A servo's position sensor must follow the output gear exactly, since any slack between them shows up as wandering steering. This small piece joins the two.

- It sits in a pocket in the steel gear: 5.0 x 3.0 mm with round ends, 1.85 mm deep, open downward. It must stay there when the gear is lifted off.
- From below comes the sensor's plastic shaft, 3 mm across, with two flats that leave a blade 1.2 mm thick. The blade is 2 mm long, and its tip lies 1.65 mm inside the pocket's mouth.
- The gear is lowered on to the blade blind, during assembly and after every gear change.
- Load: only the sensor's own friction, over ±90°.
- Some silicone grease gets in.
- Needed: 10,000 a year.

The load is tiny, so what counts is zero play on both sides. A slightly soft plastic can be tight in the steel and on the blade at once, so I mould it in PA6.

Outside, it is 0.04 mm larger than the pocket in length and width, and presses in. A 0.3 mm chamfer on the top edge starts it. At 1.8 mm high it stays just inside the mouth.

The slot is 3.2 x 1.4 mm, 0.2 mm larger than the blade each way, so it would rattle on its own. Four small half-round ribs stand in from its long sides and bite 0.04 mm each into the blade's space. They give way to fit each shaft, where a plain tight slot would need closer tolerances on both parts.

The ribs start thin and swell to full size 0.6 mm up, and the slot's mouth is chamfered 0.2 mm, so the blade finds its way in blind.

The model, in CadQuery:

```python
"""Sensor key."""

import cadquery as cq

LEAD_IN, SMALL_LEAD_IN = 0.3, 0.2
KEY_L = 5
KEY_W = 3
KEY_H = 1.8
KEY_TIGHT = 0.04
KEY_SLOT_PLAY, KEY_RIB_R, KEY_RIB_PITCH, KEY_RIB_BITE = 0.2, 0.3, 1.7, 0.04  # four crush ribs grip the potentiometer's blade
POT_SHAFT_D = 3
POT_BLADE = 1.2
UP = (True, True, False)


def turned(profile):
    """A solid of revolution about Z from its half section, as (radius, z)."""
    return cq.Workplane("XZ").polyline(profile).close().revolve(360, (0, 0), (0, 1))


key = (
    cq.Workplane("XY")
    .slot2D(KEY_L + KEY_TIGHT, KEY_W + KEY_TIGHT)
    .extrude(KEY_H)
    .faces(">Z")
    .edges()
    .chamfer(LEAD_IN)
    .cut(cq.Workplane("XY").box(POT_SHAFT_D + KEY_SLOT_PLAY, POT_BLADE + KEY_SLOT_PLAY, KEY_H, centered=UP))
)
key = (
    key.faces("<Z")
    .edges(cq.selectors.BoxSelector((-POT_SHAFT_D / 2 - KEY_SLOT_PLAY, -POT_BLADE / 2 - KEY_SLOT_PLAY, -0.1),
                                    (POT_SHAFT_D / 2 + KEY_SLOT_PLAY, POT_BLADE / 2 + KEY_SLOT_PLAY, 0.1),
                                    boundingbox=True))
    .chamfer(SMALL_LEAD_IN)
)
rib = turned([(0, SMALL_LEAD_IN), (KEY_RIB_R / 3, SMALL_LEAD_IN), (KEY_RIB_R, 2 * LEAD_IN), (KEY_RIB_R, KEY_H), (0, KEY_H)])
ribs = (
    cq.Workplane("XY")
    .rarray(KEY_RIB_PITCH, POT_BLADE + 2 * (KEY_RIB_R - KEY_RIB_BITE), 2, 2)
    .eachpoint(lambda loc: rib.val().moved(loc))
)

result = key.union(ribs)
```
